A driverless tow cart pulls through two driven wheels, and this is the part that meets the floor. It surrounds an aluminium wheel centre 163 mm in diameter and 70 mm wide, whose axle must run 100 mm above the floor; fixed parts above leave a radius of 108 mm at the top of the wheel's travel. Each wheel presses on painted or bare concrete with 500 N, and 3,000 N at worst, and has to pass a pull of 200 N either way, and 235 N when the brakes stop the cart. The cart also turns on the spot, which scrubs the wheel sideways. Floors carry occasional drops of oil, at 5 to 40 °C. Sixty are needed a year.

Grip and oil decide the material: NBR rubber holds on concrete and hardly swells in oil. A pull of 200 N under 500 N of load needs a friction of 0.4, and the brakes' 235 N needs 0.47, which must be proved on the real floors.

The rubber is pressed and cured directly on the primed wheel centre. The bond passes the torque over the full 163 x 70 mm surface, so no grooves or screws are needed.

The outside diameter is 200 mm, which sets the axle at 100 mm and leaves 8 mm under the parts above. That makes the rubber 18.5 mm thick, enough to cushion floor joints. Both outer edges have an 8 mm radius, because a sharp edge would be the first to tear when the cart turns on the spot. A flat 54 mm wide remains on the floor.

The model, in FreeCAD:

```python
"""Tread."""

import FreeCAD as App
import Part
from FreeCAD import Vector

WHEEL_D = 200
WHEEL_W = 70
TREAD_R = 8
RIM_D = 163

tread = Part.makeCylinder(WHEEL_D / 2, WHEEL_W)
tread = tread.makeFillet(TREAD_R, [e for e in tread.Edges if isinstance(e.Curve, Part.Circle)])
tread = tread.cut(Part.makeCylinder(RIM_D / 2, WHEEL_W))

result = tread
Part.show(result)
```
